Behind an animated face, this part holds the axis on which both eyes tilt, the upper teeth, and the front of the skull.

Datum: the middle of the tilt axis; back and up are plus, in mm.
- Frame plates each side, from 12 behind the axis, inner faces at ±17, with M3 screws at (19, −35) and (28, −35).
- Axis: 3 × 36 dowel, fixed here. The eye cradle turns on it, its outer faces at ±13.3, and so does the lids' hub between them.
- Eyeballs reach in to 19 from the middle.
- The eyes' tie bar swings to 5 behind the axis, 13 below it.
- Teeth: gum plane at −49, an arch about 39 wide, starting 12 in front of the axis.
- Skull: seat 10 in front, M3 screw at −38.
- Links: the eyes' leans back 30° from upright and the lids' 68°, each 33 off the middle, on opposite sides. Either carries up to about 16 N, with its servo stalled.
- 24 a year, indoors.

Three jobs at odd heights in a space under 40 mm wide make a shape that would take many set-ups to mill. Sintered in PA12 it is one piece, and its screws go into melted-in M3 brass inserts.

The body is a block between the plates. At the gap's full 34 mm it would have no play, and sintering scatters by 0.3 mm, so it could come out that much too wide to slide in. It is therefore 33.6 mm wide, and comes out between 33.3 and 33.9 mm. The four inserts in its flanks make up the rest: they are melted in until each opposite pair measures 33.9 mm over its ends. They stand out by up to 0.3 mm a side, and the plates clamp on their brass. The body's underside is the palate, where the teeth are glued, and its front face is the skull's seat.

Two posts rise from it to the axis. They stand from 13.6 to 18.4 mm off the middle, which leaves 0.3 mm beside the cradle and 0.6 mm beside the eyeballs. Under a small boss round the dowel they stand only 3 mm behind the axis down to −16 mm, so the tie bar passes about 2 mm clear; below that they widen. The links pull from outside the posts, so the post on the lids' side takes the most: 27 N fore and aft with both servos stalled. That bends the narrow part, 4.8 × 9 mm, to about 7 MPa, and PA12 bears over 40.

Sintered holes come out small, so both dowel holes are reamed in line to 2.97 mm. The dowel is then tight here and free in the cradle.

The part in FreeCAD (millimetres):

```python
"""Eye carrier. Between the plates: two posts for the eyes' tilt axis, the palate, and the seat for the skull.

The origin is the neck's cross, where the head nods and tilts; the middle of the eyes' tilt axis lies at y = -62, z = 72.
"""

import FreeCAD as App
import Part
from FreeCAD import Vector

EYE_Y, EYE_Z = -62, 72  # from the neck's cross
MOUTH_Z = 16
PLATE_IN = 17
CARRIER_SCREWS = [(-43, 37), (-34, 37)]
CARRIER_PLAY = 0.2  # each side, for sintering's scatter of 0.3 in the width; the inserts stand out of the flanks to meet the plates
POST = (13.6, 18.4)  # from the middle
TILT_PIN, PIN_PRESS = (3, 36), 0.03  # every hole for these dowels is reamed after sintering
TEETH_FRONT, TEETH_HIGH, NOSE_SCREW_Z = -74, 6.5, 34
X, Y, Z = Vector(1, 0, 0), Vector(0, 1, 0), Vector(0, 0, 1)
BOTH = (-1, 1)


def peg(at, along, d, length):
    return Part.makeCylinder(d / 2, length, at, along)


def prism(points, along):
    return Part.Face(Part.makePolygon(points + points[:1])).extrude(along)


EYES = Vector(0, EYE_Y, EYE_Z)
PALATE_Z = MOUTH_Z + 0.5 + TEETH_HIGH

half = PLATE_IN - CARRIER_PLAY
profile = [(TEETH_FRONT + 2, PALATE_Z), (-52, PALATE_Z), (-48, 31), (-29, 31), (-29, 42), (-66, 42), (TEETH_FRONT + 2, 38)]
carrier = prism([Vector(-half, y, z) for y, z in profile], X * (2 * half))
for s in BOTH:
    corner = [(s * 8, TEETH_FRONT), (s * 20, TEETH_FRONT), (s * 20, TEETH_FRONT + 10)]
    carrier = carrier.cut(prism([Vector(x, y, 20) for x, y in corner], Z * 25))

profile = [(EYE_Y - 6, 40), (EYE_Y + 10, 40), (EYE_Y + 3, EYE_Z - 16), (EYE_Y + 3, EYE_Z), (EYE_Y - 3, EYE_Z), (EYE_Y - 6, EYE_Z - 10)]
post = prism([Vector(POST[0], y, z) for y, z in profile], X * (POST[1] - POST[0]))
post = post.fuse(peg(EYES + X * POST[1], X * -1, 8, POST[1] - POST[0])).removeSplitter()
carrier = carrier.fuse(post).fuse(post.mirror(Vector(0, 0, 0), X)).removeSplitter()

holes = [peg(Vector(s * PLATE_IN, y, z), X * -s, d, depth) for s in BOTH for y, z in CARRIER_SCREWS for d, depth in ((4, 4), (3.2, 7))]
holes += [peg(Vector(0, TEETH_FRONT + 2, NOSE_SCREW_Z), Y, d, depth) for d, depth in ((4, 4), (3.2, 7))]
holes += [peg(EYES + X * (s * POST[1]), X * -s, TILT_PIN[0] - PIN_PRESS, POST[1] - POST[0]) for s in BOTH]
for hole in holes:
    carrier = carrier.cut(hole)

result = carrier
Part.show(result)
```
